This is the call button of a neck-worn alarm for older people; 50,000 a year. Positions in mm: X from the centreline, Y from the case's lower edge, Z forward from the board's face.

- Shell: 10.6 hole at (0, 24.5), wall from Z 4.8 to 6.4, case face at Z 7.2. Neither a table nor a forearm across the face may work it.
- Fixing points: 1.5 pegs at (±7.5, 41.5), with shoulders at Z 4.5.
- Switch under the hole: 6 x 6, cover at Z 2.6, plunger at Z 3.1, travel 0.25, 2.6 N; leads 9 across in X.
- A rubber pad, 4 x 2, is stuck under the button, 0.2 clear of the plunger.
- Keep clear of a 4.4 boss at (0, 37.8) and a 5.3 light pipe at (0, 15.7).
- It should call at 4 N wherever it is pressed, without rattle, and be found by touch.
- It must pass 100 N to the board, not to the switch.

A short guide can't keep a 10 mm cap straight, so I hang it. Cap, flange and two spring arms are one ABS moulding, and the arms end in eyes for cementing on the pegs. Each arm is 2.6 x 1 mm, 6 mm long. The button swings 12.2 mm from its centre, and the arms add about 0.65 N to the switch's force. The upper edge is only 7.1 mm from the swing's axis: with the 2.6 N switch it would take (2.6 + 0.65) x 12.2 / 7.1 = 5.6 N, well over 4 N. So I ask the board's designer for a 1.6 N switch of the same size and travel, which the button fits as it is: (1.6 + 0.65) x 12.2 / 7.1 = 3.9 N. The centre then calls at about 2.3 N, so a forearm across the face must be tried on the first samples.

The flange is wider than the hole and sits 0.3 mm behind the wall, so a tall switch can lift it. Two legs, 9 x 1.2 mm, land on the board after 1.1 mm of travel; their ends slope to land flat after the swing. A 7 mm square relief clears the switch's cover.

The pad gets a 4.6 mm seat, with a wider bore below for its bulge. Five pips, 0.1 mm high, guide the finger; the highest stays 0.2 mm under the face.

The part in FreeCAD (millimetres):

```python
"""Button. A cap on a stiff flange that hangs on two spring arms: it can't rock or rattle. In the front shell's frame."""

from math import asin, degrees, radians, sqrt, tan

import FreeCAD as App
import Part
from FreeCAD import Vector

WIDTH = 32
HALF = 7.2
WALL = 1.6
CEILING = HALF - WALL
DRAFT = 1
BUTTON_Y = 24.5
RECESS = 0.8
SEAT = CEILING - RECESS  # the back of the wall behind the recess
BUTTON_D, BUTTON_DOME, BUTTON_EDGE_R = 10.2, 0.3, 0.4
PIP_R, PIP_H, PIP_CIRCLE_R = 1, 0.1, 3.9
BUTTON_SUNK = 0.2
CAP_BORE, FLANGE_W, FLANGE_T, FLANGE_R = 6.8, 11.6, 1.2, 1
FLANGE_PLAY = 0.3  # the cap can ride up on a tall switch without pressing it
FLANGE_Z = SEAT - FLANGE_PLAY - FLANGE_T
RELIEF_W, RELIEF_R = 7, 0.8  # room for the switch
LEG_W, LEG_T, LEG_PITCH = 9, 1.2, 9.7
PAD_T = 2
PAD_SEAT_D = 4.6
PAD_SEAT_H = 0.4
ARM_W, ARM_T, ARM_L = 2.6, 1, 6  # the button's two spring arms
EYE_D, EYE_BORE = 3.6, 1.65  # their ends, cemented on the pegs
PEG_X = 7.5
PEG_Y = 41.5
SWITCH_H = 3.1
FREE_PLAY = 0.2  # before the pad meets the switch
PAD_Z = SWITCH_H + FREE_PLAY
STROKE = 1.1  # it clicks after about 0.6; the pad takes up the rest, until the legs land on the board
HINGE = Vector(0, PEG_Y - (EYE_D + ARM_L) / 2, FLANGE_Z + ARM_T / 2)  # the middle of the arms
SWING = degrees(asin(STROKE / (HINGE.y - BUTTON_Y)))
UP, DOWN = Vector(0, 0, 1), Vector(0, 0, -1)


def drafted_cylinder(d, height, base, direction=UP, draft=DRAFT):
    return Part.makeCone(d / 2, d / 2 - height * tan(radians(draft)), height, base, direction)


def rectangle(w, t, y, z):
    corners = [(-w / 2, -t / 2), (w / 2, -t / 2), (w / 2, t / 2), (-w / 2, t / 2), (-w / 2, -t / 2)]
    return Part.makePolygon([Vector(cx, y + cy, z) for cx, cy in corners])


def rounded_square(w, corner_r, z):
    c = w / 2 - corner_r
    arcs = [
        Part.makeCircle(corner_r, Vector(cx, BUTTON_Y + cy, z), UP, start, start + 90)
        for cx, cy, start in ((c, c, 0), (-c, c, 90), (-c, -c, 180), (c, -c, 270))
    ]
    sides = [Part.makeLine(arcs[i - 1].Vertexes[-1].Point, arcs[i].Vertexes[0].Point) for i in range(4)]
    return Part.Wire([edge for pair in zip(sides, arcs) for edge in pair])


front, crown = FLANGE_Z + FLANGE_T, HALF - BUTTON_SUNK - PIP_H
rim = crown - BUTTON_DOME
r = BUTTON_D / 2 - (rim - front) * tan(radians(DRAFT))
low, high = BUTTON_Y - FLANGE_W / 2, HINGE.y - ARM_L / 2

dome_r = (r**2 + BUTTON_DOME**2) / (2 * BUTTON_DOME)
rim_point, crown_point = Vector(r, BUTTON_Y, rim), Vector(0, BUTTON_Y, crown)
dome_point = Vector(r / 2, BUTTON_Y, crown - dome_r + sqrt(dome_r**2 - (r / 2) ** 2))
sides = Part.makePolygon(
    [rim_point, Vector(BUTTON_D / 2, BUTTON_Y, front), Vector(0, BUTTON_Y, front), crown_point]
)
dome = Part.Arc(crown_point, dome_point, rim_point).toShape()
button = Part.Face(Part.Wire(sides.Edges + [dome])).revolve(Vector(0, BUTTON_Y, 0), UP, 360)
button = button.makeFillet(
    BUTTON_EDGE_R, [e for e in button.Edges if abs(e.BoundBox.Center.z - rim) < 0.01]
)

pips = []
for out, count in ((0, 1), (PIP_CIRCLE_R, 4)):  # pips
    pip_z = crown - BUTTON_DOME * (out / r) ** 2 + PIP_H - PIP_R
    pip = Part.makeSphere(PIP_R, Vector(out, BUTTON_Y, pip_z))
    for i in range(count):
        pips.append(pip.rotated(Vector(0, BUTTON_Y, 0), UP, i * 360 / count))

flange = Part.Face(
    Part.makePolygon(
        [
            Vector(-FLANGE_W / 2, low, FLANGE_Z),
            Vector(FLANGE_W / 2, low, FLANGE_Z),
            Vector(PEG_X + ARM_W, high, FLANGE_Z),
            Vector(-PEG_X - ARM_W, high, FLANGE_Z),
            Vector(-FLANGE_W / 2, low, FLANGE_Z),
        ]
    )
).extrude(Vector(0, 0, FLANGE_T))
flange = flange.makeFillet(FLANGE_R, [e for e in flange.Edges if e.BoundBox.ZLength > FLANGE_T / 2])

board = Part.makeBox(WIDTH, 2 * PEG_Y, HALF, Vector(-WIDTH / 2, -PEG_Y, -HALF))
board.rotate(HINGE, Vector(1, 0, 0), -SWING)
legs = []  # they carry a hard press past the switch
narrowing = 2 * FLANGE_Z * tan(radians(DRAFT))
for y in (BUTTON_Y - LEG_PITCH / 2, BUTTON_Y + LEG_PITCH / 2):
    foot = rectangle(LEG_W - narrowing, LEG_T - narrowing, y, 0)
    leg = Part.makeLoft([foot, rectangle(LEG_W, LEG_T, y, FLANGE_Z)], True, True)
    legs.append(leg.cut(board))  # both legs land flat

arms = [
    Part.makeBox(ARM_W, PEG_Y - high, ARM_T, Vector(x - ARM_W / 2, high, FLANGE_Z))
    for x in (-PEG_X, PEG_X)
]

# eyes, shut in between the pegs' shoulders and the board
eyes_down, eyes_up, eye_bores = [], [], []
for x in (-PEG_X, PEG_X):
    eye = Vector(x, PEG_Y, FLANGE_Z)
    eyes_down.append(drafted_cylinder(EYE_D, FLANGE_Z, eye, DOWN))
    eyes_up.append(drafted_cylinder(EYE_D, front - FLANGE_Z, eye))
    eye_bores.append(drafted_cylinder(EYE_BORE, front, Vector(x, PEG_Y, 0), draft=DRAFT / 2))

inset = (front - FLANGE_Z) * tan(radians(DRAFT))
relief = Part.makeLoft(
    [
        rounded_square(RELIEF_W, RELIEF_R, FLANGE_Z),
        rounded_square(RELIEF_W - 2 * inset, RELIEF_R - inset, front),
    ],
    True,
    True,
)
cap_base = Vector(0, BUTTON_Y, front)
cap_bore = drafted_cylinder(CAP_BORE, PAD_Z + PAD_T - PAD_SEAT_H - front, cap_base)
pad_seat = drafted_cylinder(PAD_SEAT_D, PAD_Z + PAD_T - front, cap_base)

result = button.multiFuse(pips + [flange] + legs + arms + eyes_down + eyes_up).removeSplitter()
for hollow in eye_bores + [relief, cap_bore, pad_seat]:
    result = result.cut(hollow)
result = result.removeSplitter()
Part.show(result)
```
